Job: carry a rubber tyre on a 9 g servo, in a small robot that gets rammed. 120 a year, indoors.

Datum: the outer face of the servo's horn, on the axis; depths in mm, inboard positive.

- Horn: hub 6.9 diameter; one arm, 1.5 thick, reaching 16.3, tapering from 5.4 wide at the axis to 3.9. The servo's cover starts at depth 4.2.
- Centre screw: 2×8, head 3.8. The output's hole starts at depth 1.2 and is 5.5 deep; give the screw at least 4 of thread.
- Tyre: bore 62.6 unstretched, from depth -2 to 3, then a lip of 58 bore. Fifty nubs, radius 1.25, 0.5 high. Groove 1 deep: feet on the nubs' tips at -0.6 and 2.8, crest 0.6 to 1.
- A 3 mm screwdriver must pass through the wheel, 8.6 from the axis.

Loads: 0.15 N m at stall; 20 N on the tread, radially or from the side.

A rim, a hub and open spokes leave room for the screwdriver. PLA printed on the outer face puts the beads along the spokes and round the rim, and leaves the horn's pocket open upward.

The 12 mm hub has a 2 mm floor, so the screw gets 8 - 2 - 1.2 = 4.8 mm of thread. The horn fits with 0.1 mm a side. Its arm passes through a slot in the hub's wall and carries the stall torque at about 31 N. Beyond the hub the arm lies in one spoke, which is only 2 mm thick there. That is the weak place in a side knock, and needs a test.

Six spokes of 4.5 mm, flat on the printed face, leave a 4.1 mm passage at 8.6 mm from the axis.

The rim is 64 mm across and 5 mm wide, and stretches the tyre 2.2 %. Its 50 flutes take the nubs. The bead is steeper on its outer side, to hold the tyre against inboard knocks, and ramps on the inner side, where the tyre is pushed on.

CAD program (FreeCAD, mm):

```python
"""Wheel. Its own outer face lies on z = 0, and z runs inboard; the horn's outer face, the brief's datum, is at z = 2."""

import math

import FreeCAD as App
import Part
from FreeCAD import Vector

LEAD_IN = 0.4
CLEAR_D = 2.3
RIM_D, RIM_BORE, RIM_W = 64, 60, 5
FLUTES, FLUTE_R, FLUTE_DEPTH = 50, 1.25, 0.5
HUB_D, HUB_FLOOR = 12, 2
SPOKES, SPOKE_D, SPOKE_Z = 6, 4.5, 1.6  # SPOKE_Z: axis behind the flat outer face
HORN_GAP, HORN_ROOM = 0.1, 0.7  # a push fit a side in the hub's pocket, and room past the arm's tip
BEAD_H, BEAD_DEPTHS = 1, (1.4, 2.6, 3, 4.8)  # bead round the rim: its outer foot, crest and inner foot behind the outer face
BEAD_ROOT = 0.1  # the bead's slopes run on this far into the rim, below the flutes
HORN_D = 6.9
HORN_REACH = 16.3
HORN_ROOT_W = 5.4
HORN_TIP_W = 3.9

ORIGIN, Z_AXIS = Vector(0, 0, 0), Vector(0, 0, 1)


def both_sides(half):
    """A symmetric outline from the corners of its upper half."""
    return [*half, *[(x, -z) for x, z in reversed(half)]]


def bead_outline(radius):
    """The rim's bead on that radius, as radius and depth: steep toward the outer face, a ramp toward the inner one."""
    foot, crest = radius - FLUTE_DEPTH, radius + BEAD_H
    outer_foot, outer_crest, inner_crest, inner_foot = BEAD_DEPTHS
    run_on = BEAD_ROOT / (crest - foot)
    return [
        (foot - BEAD_ROOT, outer_foot - run_on * (outer_crest - outer_foot)),
        (crest, outer_crest),
        (crest, inner_crest),
        (foot - BEAD_ROOT, inner_foot + run_on * (inner_foot - inner_crest)),
    ]


def horn_outline(gap):
    """Hub and arm of the horn, grown by gap: two faces on the hub's floor."""
    tip = HORN_REACH - HORN_TIP_W / 2
    tip_r = HORN_TIP_W / 2 + gap
    hub = Part.Circle(Vector(0, 0, HUB_FLOOR), Z_AXIS, HORN_D / 2 + gap).toShape()
    corners = [Vector(x, y, HUB_FLOOR) for x, y in both_sides([(tip, tip_r), (0, HORN_ROOT_W / 2 + gap)])]
    sides = Part.makePolygon(corners)
    end = Part.Arc(corners[-1], Vector(tip + tip_r, 0, HUB_FLOOR), corners[0]).toShape()
    return [Part.Face(Part.Wire([hub])), Part.Face(Part.Wire([*sides.Edges, end]))]


rim = Part.makeCylinder(RIM_D / 2, RIM_W).cut(Part.makeCylinder(RIM_BORE / 2, RIM_W))
flute = Part.makeCylinder(FLUTE_R, RIM_W, Vector(RIM_D / 2 + FLUTE_R - FLUTE_DEPTH, 0, 0))
rim = rim.cut([flute.rotated(ORIGIN, Z_AXIS, 360 / FLUTES * k) for k in range(FLUTES)])
hub = Part.makeCylinder(HUB_D / 2, RIM_W)

# the bead keeps the tyre from being knocked inboard
points = [Vector(r, 0, z) for r, z in bead_outline(RIM_D / 2)]
bead = Part.Face(Part.makePolygon([*points, points[0]])).revolve(ORIGIN, Z_AXIS, 360)

# round spokes, flat where they meet the outer face
start = HUB_D / 3
flat = math.sqrt((SPOKE_D / 2) ** 2 - SPOKE_Z**2)  # half the flat's width
left, right = Vector(start, -flat, 0), Vector(start, flat, 0)
arc = Part.Arc(left, Vector(start, 0, SPOKE_Z + SPOKE_D / 2), right).toShape()
profile = Part.Face(Part.Wire([arc, Part.LineSegment(right, left).toShape()]))
spoke = profile.extrude(Vector((RIM_D + RIM_BORE) / 4 - start, 0, 0))
spokes = [spoke.rotated(ORIGIN, Z_AXIS, 360 / SPOKES * k) for k in range(SPOKES)]

wheel = rim.fuse(bead).removeSplitter()
wheel = wheel.fuse([hub, *spokes]).removeSplitter()

# the horn's arm is keyed in a slot through the hub's wall, and lies behind one spoke
horn_hub, horn_arm = [face.extrude(Vector(0, 0, RIM_W)) for face in horn_outline(HORN_GAP)]
slot = Part.makeBox(HORN_REACH + HORN_ROOM, SPOKE_D, RIM_W, Vector(0, -SPOKE_D / 2, HUB_FLOOR))
pocket = horn_hub.fuse([horn_arm, slot]).removeSplitter()
wheel = wheel.cut(pocket)
wheel = wheel.cut(Part.makeCone(HORN_D / 2, HORN_D / 2 + LEAD_IN, LEAD_IN, Vector(0, 0, RIM_W - LEAD_IN)))
wheel = wheel.cut(Part.makeCylinder(CLEAR_D / 2, RIM_W))

result = wheel.removeSplitter()
Part.show(result)
```
